Outer skin and door column for the clean-side half of an air shower's narrow cabinet.

- Heights from ground; x from the cabinet's middle. The skin runs from 57 to 1,998 and from x = 0 to the end face at 500, where the column is 145 wide.
- At x = 0 it meets the other half. Caps and deck inside are 128 deep.
- The inner wall's face lies 15 behind the column's doorway side, which is 75 long.
- The exit door's frame is held to that side by M6 screws, 22 from the end face, at 150, 1,000 and 1,900. Frame and door weigh 53 kg; a 300 N shove 618 from the hinge adds 185 N m, shared with the opposite column.
- In the end face, centred: a snap-in lamp unit, skirt 109.6 x 45.6, at 1,840; a stop button at 1,200, contacts 29.5 wide and 38 high, its cover plate on M4 studs 76 apart.
- Air inside: 430 Pa over 275 x 1,500.
- Wiped with isopropanol. 300 yearly.

One sheet can be both skin and door post, which saves a separate post. I laser-cut 1.0 mm stainless 304 and make four upright bends with 3 mm inside radii, brushed side out. It needs no paint against isopropanol.

From the middle the section runs: a 15 flange, 500 of skin, the 145 end face, 75 facing the doorway, and a 15 return to the inner wall. The last three wrap round into a column, which takes the door's load far better than flat sheet. The seam flange stiffens the skin's free edge against the air, 430 Pa x 0.275 x 1.5 = 177 N.

Three 8.7 holes take M6 clinch nuts for the door frame, since the column's inside is closed later.

The lamp's cut-out is 110 x 46, so its skirt has 0.2 each side and its barbs catch behind the sheet. The stop button's is 34 x 42, and its contacts pass with about 2 to spare. Two 4 mm holes hold the clinch studs for its plate.

The model, in FreeCAD:

```python
"""Slim rear shell."""

import math

import FreeCAD as App
import Part
from FreeCAD import Vector

DEPTH = 1000
HEIGHT = 2100
SLIM_COLUMN = 145
PLINTH = 55
ROOF_BAND = 100
EAVES = HEIGHT - ROOF_BAND
T = 1
LONG_R = 3
SEAL = 2
CLINCH_HOLE = {4: 5.4, 5: 6.4, 6: 8.7}
SET_BACK = 15  # inner walls behind the columns' edges
SLIM_DEEP = SLIM_COLUMN - SET_BACK
WALL_FOOT, WALL_TOP = PLINTH + SEAL, EAVES - SEAL
SEAM_FLANGE = 15
FRAME_DEEP = 75
LUG_YS = (150, 1000, 1900)
LUG_Z = -22
STATUS_Y = 1840
STATUS_CUT = (110, 46)
RELEASE_Y = 1200
RELEASE_PITCH = 76
RELEASE_CUT = (34, 42)


def row(pitch, count):
    return [(k - (count - 1) / 2) * pitch for k in range(count)]


def folded(points, t, r, y):
    """Section of bent sheet at height y: one face follows the (x, z) points, the metal lies on their left.

    All bends are square and turn left, with inside radius r.
    """
    face = [Vector(px, y, pz) for px, pz in points]
    ways = [(b - a).normalize() for a, b in zip(face, face[1:])]
    left = [Vector(-w.z, 0, w.x) for w in (ways[0], *ways, ways[-1])]
    back = [p + (a + b) * (t / (1 + a.dot(b))) for p, a, b in zip(face, left, left[1:])]
    sides = []
    for corners, radius in ((face, r + t), (back, r)):
        side = []
        at = corners[0]
        for corner, a, b in zip(corners[1:], ways, ways[1:]):
            start, end = corner - a * radius, corner + b * radius
            middle = corner + (b - a) * (radius * (1 - math.sqrt(0.5)))
            side.append(Part.LineSegment(at, start).toShape())
            side.append(Part.Arc(start, middle, end).toShape())
            at = end
        side.append(Part.LineSegment(at, corners[-1]).toShape())
        sides.append(side)
    first = Part.LineSegment(back[0], face[0]).toShape()
    last = Part.LineSegment(face[-1], back[-1]).toShape()
    return Part.Face(Part.Wire([*sides[0], last, *reversed(sides[1]), first]))


def pierce(shape, points, d, way, reach=5):
    """Round holes along way through the sheet that lies at the points."""
    return shape.cut([Part.makeCylinder(d / 2, 2 * reach, p - way * reach, way) for p in points])


def window(shape, w, h, y, r=2, reach=5):
    """An oblong cut-out through the middle of the column, w across it and h along it."""
    corner = Vector(DEPTH / 2 - reach, y - h / 2, SET_BACK - SLIM_COLUMN / 2 - w / 2)
    opening = Part.makeBox(2 * reach, h, w, corner)
    opening = opening.makeFillet(r, [e for e in opening.Edges if e.BoundBox.XLength > reach])
    return shape.cut(opening)


def half_shell(deep):
    """Seam flange, half of the side, a column whose doorway side the door frame is screwed to, and the return to the inner wall."""
    end, jamb = DEPTH / 2, DEPTH / 2 - FRAME_DEEP
    points = [(0, SEAM_FLANGE - deep), (0, -deep), (end, -deep), (end, SET_BACK), (jamb, SET_BACK), (jamb, 0)]
    shell = folded(points, T, LONG_R, WALL_FOOT).extrude(Vector(0, WALL_TOP - WALL_FOOT, 0))
    lugs = [Vector(end + LUG_Z, y, SET_BACK) for y in LUG_YS]
    return pierce(shell, lugs, CLINCH_HOLE[6], Vector(0, 0, 1))


def slim_shell():
    return window(half_shell(SLIM_DEEP), *STATUS_CUT, STATUS_Y, r=1)


column = Vector(DEPTH / 2, RELEASE_Y, SET_BACK - SLIM_COLUMN / 2)
RELEASE_STUDS = [column + Vector(0, y, 0) for y in row(RELEASE_PITCH, 2)]

shell = slim_shell()
shell = window(shell, *RELEASE_CUT, RELEASE_Y)
shell = pierce(shell, RELEASE_STUDS, 4, Vector(1, 0, 0))  # clinch studs M4

result = shell
Part.show(result)
```
